Along the top left edge of a grinder's welded frame runs one rail, which holds roofs and door locks. x runs right from the machine's middle, y back from its front, z up from the floor.

Posts 60 mm square carry it at z 1720, centred on x −550 and y 110, 2150 and 2620. Cross tubes of 60 meet it at x −520, y 110 and 2620. Roofs lie on it at z 1780; locks bear on it at x −580.

Screws:
- roofs, M4 from above, x −570: y 231, 1009, 1251, 2029, 2271, 2530
- locks, M5 from the left, z 1755: y 1015, 1085, 1175, 1245
- cable ladder, M5 from the right, z 1750: y 1465, 2185
- portal, M6 from below: x −565, y 1198

Two lock leads in 10 mm bushes, z 1765, enter from the right at y 1210 and 1230, and leave at the left at y 1210 and 1050.

Each lock may be pulled outward with 500 N. Yearly need: 60.

A closed tube suits this rail, because it can hold threads on all four sides and hide a cable. I take 60 × 60 × 5 tube in S235, sawn 2570 mm long, so that it ends flush with the outer faces of the end posts.

The hardest case is both doors being pulled against their locks near the middle of the 1980 mm span between the front and middle posts. Taken as one load, 1000 N × 1980 / 4 = 495 N m; over a section modulus of about 16,800 mm³ that is 29 MPa. The rail bows about 1.5 mm, without counting the portal's help.

The 5 mm wall gives five turns of M6, six of M5 and seven of M4, so no nuts are needed inside.

One lock's lead goes straight across at y 1210. The other enters at y 1230 and runs 180 mm forward inside the rail to y 1050.

The threads are cut after welding, and the frame is painted as a whole.

CAD program (OpenSCAD, mm):

```openscad
// Left top rail.

$fn = 96;

DEPTH = 2670;
HEIGHT = 1800;
SIDE = 1200 / 2;
TUBE_R = 10;
PLINTH_Y = [80, 2650];
PROFILE = 60;
FRAME_WALL = 5;
POST_X = 550;
POST_Y = [110, 1130, 2150, 2620];
FRAME_X = POST_X + PROFILE / 2;
FRAME_TOP = 1780;
BAY = POST_Y[1] - POST_Y[0];
BAY_Y = [POST_Y[0] + BAY / 2, POST_Y[1] + BAY / 2];
POST_TOP = FRAME_TOP - PROFILE;
TOP_BEAM_Z = FRAME_TOP - PROFILE / 2;
SLOT_OFF = 15;
GUSSET_HOLE = 38;
COVER_DEEP = SIDE - FRAME_X;
COVER_EDGE = 10;
SEAM = 2;
LADDER_BACK = 70;
RUNG_PITCH = 180;
LADDER_Y = 1825;
LADDER_Z = 1688;
REAR_FACE = DEPTH - COVER_DEEP;
ROOF = BAY - SEAM;  // lengths along the rail
REAR_ROOF = REAR_FACE - POST_Y[2] - SEAM / 2;
SWITCH_EDGES = [-30, 10];  // guard lock: edges from its lead
SWITCH_SCREW_PITCH = 70;
SWITCH_IN = 80;
SWITCH_DOWN = HEIGHT - TOP_BEAM_Z - SLOT_OFF;
LEAD_HOLE = 10;
LEAD_PITCH = 20;

SWITCH_Z = HEIGHT - SWITCH_DOWN;
OUTER_X = -FRAME_X;
INNER_X = PROFILE - FRAME_X;
eps = 0.1;

module rounded_square(size, r) {
    offset(r = r) square(size - 2 * r, center = true);
}

module square_tube(size, wall, length) {
    linear_extrude(length)
        difference() {
            rounded_square(size, TUBE_R);
            rounded_square(size - 2 * wall, TUBE_R - wall);
        }
}

// A hole through one wall, down from its mouth at the origin.
module wall_hole(d) {
    translate([0, 0, -TUBE_R]) cylinder(d = d, h = TUBE_R + eps);
}

module outer_hole(d, y, z) {
    translate([OUTER_X, y, z]) rotate([0, -90, 0]) wall_hole(d);
}

module inner_hole(d, y, z) {
    translate([INNER_X, y, z]) rotate([0, 90, 0]) wall_hole(d);
}

// M5 screws of the door switches, and the holes for their leads
module switch_holes() {
    for (way = [-1, 1]) {
        y = POST_Y[1] + way * SWITCH_IN;
        for (s = [-1, 1])
            outer_hole(5, y + s * SWITCH_SCREW_PITCH / 2,
                       SWITCH_Z + (SWITCH_EDGES[0] + SWITCH_EDGES[1]) / 2);
        outer_hole(LEAD_HOLE, y, SWITCH_Z);
    }
    // One lead goes straight across, the other along inside the tube; both enter side by side here.
    for (y = [0, LEAD_PITCH])
        inner_hole(LEAD_HOLE, POST_Y[1] + SWITCH_IN + y, SWITCH_Z);
}

// M4 screws of the front, middle and rear roofs
module roof_holes() {
    for (roof = [[ROOF, BAY_Y[0]], [ROOF, BAY_Y[1]], [REAR_ROOF, REAR_FACE - REAR_ROOF / 2]])
        for (s = [-1, 1])
            translate([OUTER_X + COVER_EDGE, roof[1] + s * (roof[0] - 240) / 2, FRAME_TOP])
                wall_hole(4);
}

// M6 screw of the portal's gusset
module gusset_hole() {
    translate([-POST_X - SLOT_OFF, POST_Y[1] + PROFILE / 2 + GUSSET_HOLE, POST_TOP])
        rotate([180, 0, 0]) wall_hole(6);
}

// M5 screws of the roof ladder
module ladder_holes() {
    for (s = [-1, 1])
        inner_hole(5, LADDER_Y + s * 2 * RUNG_PITCH, LADDER_Z + LADDER_BACK - 8);
}

difference() {
    translate([-POST_X, PLINTH_Y[1], TOP_BEAM_Z])
        rotate([90, 0, 0])
            square_tube(PROFILE, FRAME_WALL, PLINTH_Y[1] - PLINTH_Y[0]);
    switch_holes();
    roof_holes();
    gusset_hole();
    ladder_holes();
}
```
